- The middle wheel of a three-digit counter in a pipette. It shows the tens of microlitres, advances one digit for each turn of the units drum, and passes a carry to the hundreds drum.
- Heights are from the top of the units drum, on which it rests.
- It turns on an 8 mm steel screw, inside a 15 mm bore.
- Two pinions stand 8.4 mm behind the axis: module 0.6, eight teeth, 6 mm across. Each carry turns them a quarter.
- Lower pinion: drives this drum, all eight teeth from -1.1 to 1.1.
- Upper pinion: from 4.3 to 7.7. Only every other tooth reaches below 5.5. This drum must lock it between carries.
- Hundreds drum: rests on this one at 6.6.
- Light loads, both directions, dry, 4 to 40 °C.
- 50,000 a year.

A quarter turn of an eight-tooth pinion is two teeth. One digit is 36°, so the drum needs 20 teeth, and with module 0.6 the centres come out at 0.6 × 28 / 2 = 8.4 mm. That gear is the lowest 1.2 mm.

The number band above it is 3 mm tall, which fits the 3.2 mm between the pinions. At 14.6 mm across it gives each digit 4.6 mm of arc. Ten ticks mark the positions; the numerals still have to be added.

Above the band a plain rim of 6.4 mm radius runs between two of the upper pinion's long teeth and locks it. The rim is 1 mm high, so it stays under the short teeth. One gap with a tooth at each side makes the carry. These teeth end flush with the rim, because a taller one would butt against a long tooth.

I mould it in acetal, which slides well on the steel screw. The ticks run out at the band's lower edge, so they draw straight from the mould.

CAD program (CadQuery, mm):

```python
"""Tens drum."""

from math import acos, cos, pi, radians, sin, tan
import cadquery as cq

MODULE = 0.6
DRUM_TEETH = 20
BACKLASH = 0.06
DRUM_D, DRUM_BORE, BAND, LAYER, LOCK_R = 14.6, 8.2, 3, 1.2, 6.4
DIGIT = 36


def tooth(count, tip, height):
    """One involute tooth along +X, out to the radius tip."""
    pitch = MODULE * count / 2
    base, root = pitch * cos(radians(20)), pitch - 1.25 * MODULE
    involute = lambda r: tan(acos(min(base / r, 1))) - acos(min(base / r, 1))
    half = lambda r: (pi * MODULE / 2 - BACKLASH) / (2 * pitch) + involute(pitch) - involute(r)
    flank = [(r * cos(half(r)), r * sin(half(r))) for r in (root - 0.2, base, (base + tip) / 2, tip)]
    other = [(x, -y) for x, y in flank]
    return (
        cq.Workplane("XY")
        .moveTo(*flank[0])
        .lineTo(*flank[1])
        .threePointArc(flank[2], flank[3])
        .threePointArc((tip, 0), other[3])
        .threePointArc(other[2], other[1])
        .lineTo(*other[0])
        .close()
        .extrude(height)
    )


root, band = MODULE * (DRUM_TEETH / 2 - 1.25), LAYER
rim = band + BAND

part = cq.Workplane("XY").circle(root).extrude(rim + 2 * LAYER)
part = part.union(cq.Workplane("XY", origin=(0, 0, band)).circle(DRUM_D / 2).extrude(BAND))

drive_tooth = tooth(DRUM_TEETH, LOCK_R, LAYER)
for i in range(DRUM_TEETH):
    part = part.union(drive_tooth.rotate((0, 0, 0), (0, 0, 1), DIGIT / 4 + i * 360 / DRUM_TEETH))

gap = [(DRUM_D * cos(radians(a * DIGIT / 4)), DRUM_D * sin(radians(a * DIGIT / 4))) for a in (1, 3)]
lock = (
    cq.Workplane("XY", origin=(0, 0, rim))
    .circle(LOCK_R)
    .extrude(LAYER - 0.2)
    .cut(cq.Workplane("XY", origin=(0, 0, rim)).polyline([(0, 0), *gap]).close().extrude(LAYER))
)
part = part.union(lock)

carry_tooth = tooth(DRUM_TEETH, LOCK_R, 2 * LAYER - 0.2).translate((0, 0, rim))
for a in (1, 3):
    part = part.union(carry_tooth.rotate((0, 0, 0), (0, 0, 1), a * DIGIT / 4))

part = part.faces(">Z").workplane(origin=(0, 0, 0)).hole(DRUM_BORE)

# a tick for each digit
ticks = (
    cq.Workplane("XY", origin=(0, 0, band))
    .polarArray(DRUM_D / 2, 0, 360, 10)
    .rect(0.4, 0.4)
    .extrude(1.8)
)
result = part.cut(ticks)
```
